We need the stub that connects a sludge suction hose to the back of a welded steel funnel. The funnel is 3 mm 304 with a 70 mm round opening, and the stub is welded square on it, centred on that opening.

The hose ends in a rubber cuff of 76 mm bore, 120 long; its first 60 are smooth and 88 outside. A band clamp 22 wide holds it. Up to 60 m³/h of sludge passes, under slight suction. The funnel tilts through 21 degrees while the other end of the hose stands still, so the cuff is tugged sideways. One per robot, six a year.

Little more than a plain cylinder is asked for, so this is a length of 304 tube, sawn square, chamfered at the hose end and welded on. The grade matches the funnel.

The outside is 76, to fit the cuff's bore. A 3 mm wall leaves a 70 mm bore, the same as the funnel's opening, so there is no step where stones could lodge. At 60 m³/h the sludge runs at 4.3 m/s.

The length is 95. The first 25 stay free for the weld and for fingers, and the cuff covers the other 70. The 22 mm clamp then has room well away from both ends, and the long overlap resists the sideways tug. There is no bead on the end: suction draws the hose on, and the clamp holds it.

The cuff has no play on the tube, and a sharp sawn edge at the hose end would cut into it as it is pushed on and tugged. So that end has a 1 mm chamfer outside, which narrows it to 74 and leads the cuff on, and its bore is deburred. Both are done before the stub is welded on. The funnel end stays square for the weld.

The model, in build123d:

```python
"""Suction spigot."""

from build123d import *

PIPE_T = 3
HOSE_BORE = 76
SPIGOT_L = 95


def section(*points):
    """Half a turned section, as (radius, z) or (radius, z, chamfer)."""
    cut = []
    for before, point, after in zip(points[-1:] + points[:-1], points, points[1:] + points[:1]):
        here = Vector(point[0], 0, point[1])
        cut += [here + (Vector(p[0], 0, p[1]) - here).normalized() * point[2] for p in (before, after)] if len(point) > 2 else [here]
    return Face(Wire.make_polygon(cut))


outside = HOSE_BORE
bore = HOSE_BORE - 2 * PIPE_T
length = SPIGOT_L
edge = 1  # outside, at the hose end, to spare the cuff; the bore there is deburred

with BuildPart() as part:
    revolve(section((bore / 2, 0), (outside / 2, 0), (outside / 2, length, edge), (bore / 2, length)), Axis.Z)

result = part.part
```
